So that a spray tank's filler cap is not lost in the field, a rubber tether ties it to the neck, and this part anchors the tether's tail. The neck is 109 mm in diameter up to 12.5 mm above its seat on the tank and then tapers in, and the cap's lower edge comes down to 15.5 mm. The tail is a 2 mm thick tab with a hole for an M3 screw, centred 7.5 mm above the seat and 8.5 mm out from the neck's surface; it has to be replaceable with a hand tool, chemicals run over everything, and 3,000 sets are built a year.

One screw can do both jobs here. The part is an open band whose ends turn out into two lugs, and the tether's tab goes between them. The M3 screw through lugs and tab draws the band shut on the neck and traps the tab, so nothing has to be fixed to the neck itself.

The band is 1.9 mm thick at mid-height, 1.7 mm at its drafted edges, and 12 mm high, from 1.5 to 13.5 mm above the seat, which leaves 2 mm under the cap. Its bore has 0.08 mm play a side at mid-height, so little travel is lost before it grips: 2 x pi x 0.08 = 0.5 mm at the lugs. The gap between the lugs is 2 mm, the same as the tab, so the screw must first squeeze the rubber by that 0.5 mm, a quarter of its thickness. Each 0.1 mm that the bore's diameter comes out larger adds 0.3 mm to this. Mouldings of this size scatter by some 0.3 mm in diameter either way, so a large ring on a small neck would need 0.5 + pi x 0.6 = 2.4 mm, more than the whole tab. Such a band stays loose and can slip off over the neck once the cap is unscrewed: as drawn, the tail is not surely anchored.

The bore must therefore shrink to 108.4 mm, 0.3 mm a side under the neck. Then even that pair touches before the screw is turned, and every other band is sprung open by its neck. The lugs then stand up to 2 + pi x 1.2 = 5.8 mm apart, and where they do not pinch the tab, the screw holds it by its hole. With two lugs of 2.5 mm and a 2.4 mm nut that makes 13.2 mm, so the screw has to be 16 mm long.

PP stands the chemicals and bends enough for the screw to close the band. The mould parts at mid-height, with a pin for the screw's hole and a slide for the window in each side, which is about 30 x 5 mm where it passes through the band.

The model, in CadQuery:

```python
"""Neck ring. A band under the cap; the screw through its two lugs draws it shut and holds the tether's tail between them.
z = 0 is the band's mid-height, 7.5 mm above the neck's seat on the tank."""

from math import radians, tan
import cadquery as cq

M3_CLEAR = 3.4
CLAMP_PLAY = 0.08
NECK_D = 109
RING_H = 12
RING_T = 2
RING_DRAFT = 1  # degrees, both ways from the mould's parting at z = 0
RING_SLOT = (-8, 29, 4)  # the window in each side: its place along x, and its length and width at NECK_D / 4 from the middle; it widens outward from there


def ring_windows():
    x, length, width = RING_SLOT
    return (
        cq.Workplane("XZ", origin=(x, -NECK_D / 4, 0))
        .slot2D(length, width)
        .extrude(NECK_D * 3 / 4, taper=-RING_DRAFT)
        .mirror("XZ", (0, 0, 0), union=True)
    )


r, x = NECK_D / 2, -NECK_D / 2 - 8.5
half = RING_H / 2

# the band's outside, with the lugs still in one block
lugs = (
    cq.Workplane("XY")
    .center((x - 4.5) / 2, 0)
    .rect(4.5 - x, 7)
    .extrude(half, both=True, taper=RING_DRAFT)
)
ring = cq.Workplane("XY").circle(r + RING_T).extrude(half, both=True, taper=RING_DRAFT).union(lugs)

# the bore for the neck
bore = cq.Workplane("XY").circle(r + CLAMP_PLAY).extrude(half, both=True, taper=-RING_DRAFT)
ring = ring.cut(bore)

# the gap between the lugs, narrowest at the parting
wide = 1 + half * tan(radians(RING_DRAFT))
gap = (
    cq.Workplane("YZ")
    .polyline([(-1, 0), (-wide, -half), (wide, -half), (1, 0), (wide, half), (-wide, half)])
    .close()
    .extrude(x - 6)
)
ring = ring.cut(gap)

# the screw's hole and the windows
screw = cq.Workplane("XZ", origin=(x, 0, 0)).circle(M3_CLEAR / 2).extrude(5, both=True)
result = ring.cut(screw).cut(ring_windows())
```
